Twelve million a year of this one: the metal carrier inside each negative plate of a small lead-acid battery. It holds 19 g of paste, collects its current and helps to carry the plate group.

Heights are from the cell floor, sideways sizes from the plate's middle.
- Neighbouring positive plates face it: 44.5 mm wide, from 2 to 76 mm up.
- The stack leaves 1.6 mm for the pasted plate.
- A lead bar, 8 mm wide, will be cast round its connection, centred 17.5 mm to one side, from 80.5 to 83 mm up.
- Four such plates carry a group of about 0.4 kg on the floor. The positive plates do not touch it.

An inner plate, with a positive on each side, takes a third of the cell's current: 6.7 A for minutes and 23.3 A for 5 s. It stands in sulphuric acid for three years or more, on charge, and should gas as little as possible.

Low gassing in acid calls for lead with a little calcium (0.08%) and tin (1.2%). At this volume it is cast in panels in a two-part die, so every wire tapers by 5° or more from the middle plane, or is a hexagon.

The frame matches the positive plates, 44.5 x 74 mm, and is 1.2 mm wide. Three uprights and nine 1 mm rungs hold the paste. The frame's window is narrowest at mid-thickness, which keys the paste from both faces. The casting is 1.4 mm thick, so 0.1 mm of paste covers each side.

Two feet, 4 mm wide and 2 mm long, stand under the outer uprights and set the height of the group. Eight feet share 4 N, which is under 0.1 MPa.

The lug is 5 mm wide and 1.4 mm thick: 23.3 A over 7 mm² is 3.3 A/mm². It ends 82.2 mm up, 1.7 mm inside the cast bar.

The model, in FreeCAD:

```python
"""Negative grid.

Y is up, from the frame's lower edge, 2 mm above the cell floor.
FLOOR, PLATE_Z and LUG_TOP count from the case's underside, 2 mm below the cell floor.
"""

import math

import FreeCAD as App
import Part
from FreeCAD import Vector

FLOOR = 2
PLATE_W, PLATE_H, PLATE_Z = 44.5, 74, 4
NEGATIVE_T = 1.6
OVERPASTE = 0.1
FRAME, WIRE, UPRIGHTS, RUNGS, GRID_DRAFT = 1.2, 1, 3, 9, 5
UPRIGHT_PITCH = PLATE_W / (UPRIGHTS + 1)
LUG_W, LUG_Y, LUG_TOP, FOOT_W = 5, 17.5, 84.2, 4


def drafted_block(width, height, depth):
    """A block standing on the XY plane, centred on Z, that narrows upward by the draft."""
    inset = depth * math.tan(math.radians(GRID_DRAFT))
    x, z = width / 2, height / 2
    block = Part.makeWedge(
        -x, 0, -z, -z + inset, -x + inset,
        x, depth, z, z - inset, x - inset,
    )
    # a wedge narrows along Y
    return block.rotated(Vector(0, 0, 0), Vector(1, 0, 0), 90)


def window(thickness):
    """The inside of a grid's frame; it widens toward both faces, which keys the paste."""
    widening = thickness * math.tan(math.radians(GRID_DRAFT))
    centre = Vector(0, PLATE_H / 2, 0)
    half = drafted_block(
        PLATE_W - 2 * FRAME + widening, PLATE_H - 2 * FRAME + widening, thickness / 2
    ).translated(centre + Vector(0, 0, -thickness / 2))
    return half.fuse(half.rotated(centre, Vector(1, 0, 0), 180))


def blank(points, width, bottom, top, thickness):
    """Pieces of a grid, with draft from their middle plane."""
    halves = []
    for x, y in points:
        centre = Vector(x, (bottom + top) / 2 + y, 0)
        half = drafted_block(width, top - bottom, thickness / 2 - OVERPASTE).translated(centre)
        halves += [half, half.rotated(centre, Vector(1, 0, 0), 180)]
    return halves[0].multiFuse(halves[1:])


thickness = NEGATIVE_T

plate = blank([(0, 0)], PLATE_W, 0, PLATE_H, thickness)
# the negative plates stand on the floor by two feet, and carry the group
feet = blank(
    [(-UPRIGHT_PITCH, 0), (UPRIGHT_PITCH, 0)], FOOT_W, FLOOR - PLATE_Z, FRAME / 2, thickness
)
lug = blank([(LUG_Y, 0)], LUG_W, PLATE_H - FRAME / 2, LUG_TOP - PLATE_Z, thickness)
casting = plate.multiFuse([feet, lug]).removeSplitter().cut(window(thickness))

upright_h = thickness / 4
upright_top = FRAME / 2 - upright_h / math.tan(math.radians(75))
profile = [
    (FRAME / 2, 0),
    (upright_top, upright_h),
    (-upright_top, upright_h),
    (-FRAME / 2, 0),
    (-upright_top, -upright_h),
    (upright_top, -upright_h),
    (FRAME / 2, 0),
]
upright = Part.Face(
    Part.makePolygon([Vector(x, FRAME / 2, z) for x, z in profile])
).extrude(Vector(0, PLATE_H - FRAME, 0))
uprights = [
    upright.translated(Vector((i - (UPRIGHTS - 1) / 2) * UPRIGHT_PITCH, 0, 0))
    for i in range(UPRIGHTS)
]

corners = [math.radians(60 * i) for i in range(6)]
hexagon = [
    Vector(-(PLATE_W - FRAME) / 2, PLATE_H / 2 + WIRE / 2 * math.cos(a), WIRE / 2 * math.sin(a))
    for a in corners
]
rung = Part.Face(Part.makePolygon(hexagon + hexagon[:1])).extrude(Vector(PLATE_W - FRAME, 0, 0))
rungs = [
    rung.translated(Vector(0, (i - (RUNGS - 1) / 2) * PLATE_H / (RUNGS + 1), 0))
    for i in range(RUNGS)
]

result = casting.multiFuse(uprights + rungs).removeSplitter()
Part.show(result)
```
